A DN32 water flange, 140 mm across with a 42.8 mm bore, is closed by a flat blind cover of the same diameter until the plant's pipe goes on, and this part seals the joint. Four M16 bolts on a 100 mm circle pass through 18 mm holes in both faces. It must hold deionised water at 3 bar and up to 80 °C, take up small errors of two turned steel faces, and stay in place on an upright joint while the bolts are put in; 200 a year.

On an upright joint a small ring inside the bolts would slip down before the cover closes. A full-face gasket hangs on the bolts instead, so this one has the flange's four 18 mm holes on the 100 mm circle.

EPDM suits hot water, and a 2 mm sheet follows small errors in the faces. The bolts squeeze it to about 1.6 mm, by 20%.

The outside is 139 mm, half a millimetre inside the flange's edge all round. The bore is 43 mm, slightly wider than the flange's 42.8, so the uncompressed rubber doesn't stand in the water.

It is cut flat from sheet, with no tool to pay for at this number.

The model, in OpenSCAD:

```openscad
// Flange gasket. Drawn at its free thickness.

$fn = 192;

EDGE_BREAK = 0.5;
FLANGE_D = 140;
FLANGE_CIRCLE = 100;
FLANGE_HOLE = 18;
FLANGE_HOLES = 4;
GASKET_T = 2;
GASKET_BORE = 43;

module flange_holes() {
    for (i = [0 : FLANGE_HOLES - 1])
        rotate((i + 0.5) * 360 / FLANGE_HOLES)
            translate([FLANGE_CIRCLE / 2, 0])
                circle(d = FLANGE_HOLE);
}

module gasket() {
    linear_extrude(GASKET_T)
        difference() {
            circle(r = FLANGE_D / 2 - EDGE_BREAK);
            circle(d = GASKET_BORE);
            flange_holes();
        }
}

gasket();
```
